The owner of a wall safe turns this by a quarter turn to move the bolts, against about 0.5 N m, and then pulls the door open with it; forced by hand against the lock it must stand 5 N m. Measured outward from the door's face, its steel spindle has a collar of 18 mm from 3 to 6 mm, a thin neck up to 8 mm, and then a square, 8 mm across flats with corners rounded to 9.95 mm, up to its end at 21 mm, which is tapped M4. Nothing may stand out more than 35 mm; 2,000 a year, for a dry room.

A small mould pays at 2,000 a year, and glass-filled nylon, PA6-GF30, takes the torque. The knob is 52 mm across and 28 high, and starts 1 mm off the door, so it ends at 29 mm. Six flutes, 3 mm deep, give the fingers hold.

It is a shell with 2.5 mm walls, open towards the door, where it hides the collar. Walls have 1.5 degrees of draft, and everything pulls along the axis.

A central hub takes the square over its full 13 mm, with 0.4 mm of play at the mouth and a slight taper that takes up about two thirds of it. At 5 N m the peak pressure on the flats is about 33 MPa. A wrench could strip this key, which harms only the knob. A 2.5 mm floor beyond the square takes an M4 screw, its head sunk in a recess 5.5 mm deep.

The model, in CadQuery:

```python
"""Knob. A fluted knob, keyed to the spindle's square. Z runs outward from its open rim, 1 mm off the door's face"""

from math import radians, tan
import cadquery as cq

PLATE = 9.53
SPINDLE_D = 9.95
FLATS = 8
KNOB_D, KNOB_H, KNOB_WALL, KNOB_GAP, KNOB_KEY, WAVE_L = 52, 28, 2.5, 1, 13, 3
COLLAR_T = 3
COLLAR_Z = -PLATE - WAVE_L
SHEAR_L = 2
KNOB_HUB = COLLAR_Z - COLLAR_T - SHEAR_L
SPINDLE_END = KNOB_HUB - KNOB_KEY
KNOB_FLOOR = KNOB_WALL - SPINDLE_END - PLATE - KNOB_GAP


def square(play, z, length, taper):
    section = cq.Workplane("XY", origin=(0, 0, z))
    flats = section.rect(FLATS + play, FLATS + play).extrude(length, taper=taper)
    return section.circle((SPINDLE_D + play) / 2).extrude(length, taper=taper).intersect(flats)


def plan(inset, z):
    less = inset + z * tan(radians(1.5))
    return (
        cq.Sketch()
        .circle(KNOB_D / 2 - less)
        .parray(KNOB_D / 2 + 6, 0, 360, 6)
        .circle(9 + less, mode="s")
        .reset()
        .vertices()
        .fillet(6 - less)
        .reset()
        .moved(cq.Location(cq.Vector(0, 0, z)))
    )


def fluted(inset, rounding):
    return (
        cq.Workplane("XY")
        .placeSketch(plan(inset, 0), plan(inset, KNOB_H - inset))
        .loft(ruled=True)
        .faces(">Z")
        .edges()
        .fillet(rounding)
    )


hub = -KNOB_HUB - PLATE - KNOB_GAP
knob = fluted(0, 3).cut(fluted(KNOB_WALL, 1))

knob = (
    knob.union(cq.Solid.makeCone(7.3, 7.7, KNOB_H - hub - 1, cq.Vector(0, 0, hub)))
    .cut(square(0.4, hub, KNOB_KEY, 0.6))
    .edges(cq.selectors.NearestToPointSelector((0, 0, KNOB_H - KNOB_WALL)))
    .fillet(0.7)
)

knob = (
    knob.cut(cq.Solid.makeCone(5.9, 6.1, KNOB_H - KNOB_FLOOR, cq.Vector(0, 0, KNOB_FLOOR)))
    .edges(cq.selectors.NearestToPointSelector((0, 0, KNOB_FLOOR)))
    .fillet(1)
)

result = knob.cut(cq.Workplane("XY").circle(4.5 / 2).extrude(KNOB_H))
```
